Ten spray heads a year, please, for a crop rover that wets the soil ahead of it.

A silicone hose, 2 mm bore and 4 mm outside, arrives horizontally in a groove under a plastic arm. Take the hose's end as datum. Beyond it the arm has a pocket 5.3 mm wide and 6.3 mm long, open downwards, with its axis 2.2 mm above the arm's underside. The head is glued into it. For 6 mm before the datum the groove widens to 5.3 mm, so the hose may swell there. The ground is 116 mm below the axis, and the liquid must go straight down.

Flow is 65 ml/min, and the pump can push with 0.5 bar. The liquid is water or dilute pesticide, strained through 0.6 mm slots. The hose must stay on without a clamp.

The liquid has to turn from horizontal to straight down in a pocket 6.3 mm long. A closed head with a hole in its side does that without a bend.

The jet is 0.8 mm, wider than the 0.6 mm strainer slots, so round grit that passes them should pass here too. At 65 ml/min it runs at 1083 / 0.50 = 2.2 m/s, which needs about 0.05 bar of the 0.5 available. The 1.2 mm bore behind it has more than twice the jet's area.

The head is 5 mm across and 6 mm long, with the jet halfway. Being round, it can turn in the pocket until the glue sets, so the jet is first set straight down. The barb is 5 mm long and rises from 2.3 to 2.8 mm, which stretches the 2 mm hose by 40 percent and holds it.

Brass C360 resists the liquid and cuts cleanly at this size. Everything but the jet is turned; the jet is drilled across into the bore.

The part in CadQuery (millimetres):

```python
"""Nozzle. A barb, and a closed head with a jet in its side.

Origin: the hose's end, on the axis. z runs to the closed end; x runs out through the jet and points down in the arm.
"""

import cadquery as cq

NOZZLE_D, NOZZLE_L, NOZZLE_BORE, JET_D = 5, 6, 1.2, 0.8
BARB_D, BARB_NECK, BARB_L, BARB_CONE = 2.8, 2.3, 5, 2.5

bore, floor = NOZZLE_BORE / 2, NOZZLE_L - 2
nozzle = (
    cq.Workplane("XZ")
    .polyline([
        (bore, -BARB_L), (BARB_NECK / 2, -BARB_L), (BARB_D / 2, BARB_CONE - BARB_L), (BARB_NECK / 2, BARB_CONE - BARB_L), (BARB_NECK / 2, 0),
        (NOZZLE_D / 2, 0), (NOZZLE_D / 2, NOZZLE_L - 0.3), (NOZZLE_D / 2 - 0.3, NOZZLE_L), (0, NOZZLE_L), (0, floor + 0.3 * NOZZLE_BORE), (bore, floor),
    ])
    .close()
    .revolve(360, (0, 0), (0, 1))
)
jet = cq.Workplane("YZ", origin=(0, 0, NOZZLE_L / 2)).circle(JET_D / 2).extrude(NOZZLE_D)

result = nozzle.cut(jet)
```
